At each of four arm tips, 400 a year, a motor hangs under a mount that shields it from rain and takes 15 N of upward thrust and 0.35 N m. From the centre of the motor's mounting face, its four M3 holes lie on a 25 mm circle at 45 degrees to the arm and use flanged metal sleeves 4 mm long (4.8 mm, flange 7 x 0.6), its base is 31 mm wide, and its 44.4 mm bell turns from 10 mm down; a 16 mm carbon tube ends 27.4 mm inboard and 4.5 down, rising 7 degrees inboard, with an M3 cross screw 15 mm from its end. The mount also houses three 3.2 x 15 mm lead connectors, a 12 x 4.3 x 3.2 mm lamp plug above the motor's base, and a lamp behind a 7 mm wide lens that reaches from 14.5 to 26.5 mm outboard and from 6.5 below to 11.5 above.

Cap, tube socket and lead ways in one piece make a shape for sintering, so the pod is PA12.

A 46 mm cap covers the bell from above and ends 0.5 mm over it; below, the motor stays open for cooling. Walls are 1.8 mm, down to 1.25 where the lead way flares into the cap and to 0.85, over 1 mm of height, between the sleeves' flanges and the pockets beside them; the roof is 1.6. The nylon under the sleeves' flanges is 3.4 mm thick, to match the sleeves, so the screws clamp metal and warm nylon can't creep and loosen them.

The tube goes 24 mm into a 21 mm square shank, with a 16.3 mm bore for glue. Thrust bends this joint by 15 N x 51 mm = 0.8 N m, a light load. The cross screw holds if the glue fails; its hole is drilled in the bonding jig, and a hexagonal pocket keeps its nut from turning.

The three lead connectors lie in saddles beside the motor's base, so a motor is changed without cutting leads. The saddles are shallow and open toward the motor, so silicone that peels keeps the connectors off the turning bell. Pockets between the screw seats save weight.

The part in CadQuery (millimetres):

```python
"""Motor pod."""

import math
import cadquery as cq

GAP = 0.3  # at sintered pieces
LAMP_PLUG = (12, 4.3, 3.2)
ROTOR_R = 345
ARM_Z = 249.5
DROOP = 7
FERRULE_S = (44.2, 70, 74, 99)
TUBE_D = 16
TUBE_L = 250
TUBE_S = FERRULE_S[1]
CROSS_S = 305
CROSS_HOLE = 3.1
MOTOR_Z, POD_R, POD_Z, POD_CHAMFER, POD_ROOM = 215, 23, (-9.5, 6), 3, 17
SHANK_S, SHANK_W, SHANK_BOSS = 296, 21, 2.5
MOTOR_PCD, MOTOR_SEAT = 25, 4  # 4 x M3 on a 25 circle
LIMITER_D, LIMITER_FLANGE = 4.8, (7, 0.6)  # the motor's screws clamp these sleeves and not the nylon
BULLET_D, BULLET_L, BULLET_R = 3.2, 15, 17.6  # the motor's three connectors lie in saddles beside its base
BULLET_SEATS = [(105, -2.1), (105, -5.9), (-105, -5.9)]  # angle from outward, and height
POD_WALL, POD_ROOF, THROAT = 1.8, 1.6, (7.5, 3.3)  # the way from the tube: half its width, and its top
LAMP_X = 19
LENS_W = 7
LENS_X = (14.5, 20.5, 26.5)
LENS_Z = (-6.5, 8.5, 11.5)
BELL_D = 44.4


def both(half):
    return -half, half


def about(middle, size):
    return middle - size / 2, middle + size / 2


def block(x, y, z):
    size = [b - a for a, b in (x, y, z)]
    return cq.Workplane().box(*size).translate((sum(x) / 2, sum(y) / 2, sum(z) / 2))


def disc(d, z):
    """A cylinder about z."""
    return cq.Workplane(origin=(0, 0, z[0])).circle(d / 2).extrude(z[1] - z[0])


ARM_IN_POD = cq.Location((-ROTOR_R, 0, ARM_Z - MOTOR_Z), (0, 1, 0), 90 + DROOP)
CROSS_BOLT = cq.Location((0, 0, CROSS_S), (0, 1, 0), -90)  # z upward, square to the arm

low, top = POD_Z
half, edge = SHANK_W / 2, 2.5
section = cq.Sketch().rect(SHANK_W, SHANK_W).vertices().chamfer(edge)
shank = cq.Plane(ARM_IN_POD * cq.Location((0, 0, SHANK_S)))
bolt = cq.Plane(ARM_IN_POD * CROSS_BOLT)

pod = (
    disc(2 * POD_R, (low, top - POD_CHAMFER))
    .union(block(about(-POD_R + 2, 24), about(0, SHANK_W - 0.2), (low, top - POD_CHAMFER)))
    .edges("|Z")
    .filter(lambda e: -POD_R < e.Center().x < -15)
    .fillet(10)
)
crown = (
    cq.Workplane("XZ")
    .polyline([(0, top - POD_CHAMFER), (POD_R, top - POD_CHAMFER), (POD_R - POD_CHAMFER, top), (0, top)])
    .close()
    .revolve(360, (0, 0, 0), (0, 1, 0))
)
lamp = (
    cq.Workplane("XZ")
    .polyline([(11, low), (24.5, low), (24.5, LENS_Z[2] - 3), (23, LENS_Z[2] - 1.8), (12, LENS_Z[2] - 1.8), (11, LENS_Z[2] - 3)])
    .close()
    .extrude(LENS_W - 0.5, both=True)
)
pod = (
    pod.union(crown)
    .union(cq.Workplane(shank).placeSketch(section).extrude(32))
    .union(cq.Workplane(bolt).circle(11 / 2).extrude(-half - SHANK_BOSS))
    .union(lamp)
)

# Rooms for the bell, the motor's base and the tube, and the ways of the leads
pod = (
    pod.cut(disc(BELL_D + 2, (low - 12, low)))
    .cut(disc(2 * POD_ROOM, (low, 0)))
    .cut(disc(BELL_D - 4, (low, low + 1.5)))
    .cut(disc(2 * (POD_R - POD_WALL), (low, 0)).cut(block(about(POD_R, POD_R), both(LENS_W - 0.5), (low - 1, 1))))
)
for angle in sorted({angle for angle, _ in BULLET_SEATS}):
    start = BULLET_R + BULLET_D / 4
    saddle = block((start, start + POD_R - POD_WALL - BULLET_R), both(3), (low + 1.2, 0))
    pod = pod.union(saddle.rotate((0, 0, 0), (0, 0, 1), angle))
for angle, z in BULLET_SEATS:
    bullet = cq.Workplane("XZ", origin=(BULLET_R, 0, z)).circle((BULLET_D + 0.1) / 2).extrude(BULLET_L / 2, both=True)
    pod = pod.cut(bullet.rotate((0, 0, 0), (0, 0, 1), angle))

bore = (TUBE_D + GAP) / 2
tube = (
    cq.Workplane("XZ")
    .polyline([(0, SHANK_S), (bore + 0.5, SHANK_S), (bore, SHANK_S + 0.5), (bore, TUBE_S + TUBE_L), (0, TUBE_S + TUBE_L)])
    .close()
    .revolve(360, (0, 0, 0), (0, 1, 0))
)
flare = [(-POD_R - 2, THROAT[0]), (-POD_ROOM + 1, 13.5)]
pod = (
    pod.cut(cq.Workplane(obj=tube.val().moved(ARM_IN_POD)))
    .cut(block((-POD_R - 5, -POD_ROOM + 3), both(THROAT[0]), (low + 1.5, THROAT[1])))
    .cut(
        cq.Workplane(origin=(0, 0, low + 1.5))
        .polyline(flare + [(x, -y) for x, y in reversed(flare)])
        .close()
        .extrude(-low - 1.5)
    )
    .cut(block((-POD_ROOM, LAMP_X), about(0, LAMP_PLUG[2] + GAP), (0, top - POD_ROOF)))
    .cut(block((LENS_X[0], LAMP_X), about(0, LAMP_PLUG[2] + GAP), (0, LENS_Z[1])))
    .cut(block((LAMP_X, LENS_X[2]), about(0, LENS_W + GAP), (LENS_Z[0], LENS_Z[2])))
    .cut(block((LENS_X[0] - 0.1, LENS_X[2]), about(0, LENS_W + GAP), LENS_Z[1:]))
)

pockets = (  # pockets between the screws' bosses
    cq.Sketch()
    .circle(POD_R - POD_CHAMFER - 1.5)
    .rect(2 * POD_R, SHANK_W - 10, mode="s")
    .rect(2 * POD_R, 9, angle=-45, mode="s")
    .rect(2 * POD_R, 9, angle=45, mode="s")
)
seat = MOTOR_SEAT - LIMITER_FLANGE[1]
pod = (
    pod.cut(cq.Workplane().placeSketch(pockets).extrude(top - POD_ROOF))
    .cut(disc(14, (0, top - POD_ROOF)))
    .cut(cq.Workplane().polarArray(MOTOR_PCD / 2, 45, 360, 4).circle((LIMITER_D + 0.2) / 2).extrude(top))
    .cut(
        cq.Workplane(origin=(0, 0, seat))
        .polarArray(MOTOR_PCD / 2, 45, 360, 4)
        .circle((LIMITER_FLANGE[0] + GAP) / 2)
        .extrude(LENS_Z[2] - seat)
    )
    .cut(cq.Workplane(bolt).circle(CROSS_HOLE / 2).extrude(SHANK_W, both=True))
    .cut(
        cq.Workplane(bolt)
        .workplane(offset=-half)
        .polygon(6, (5.5 + GAP) / math.cos(math.pi / 6))
        .extrude(-SHANK_BOSS)
    )
)

result = pod
```
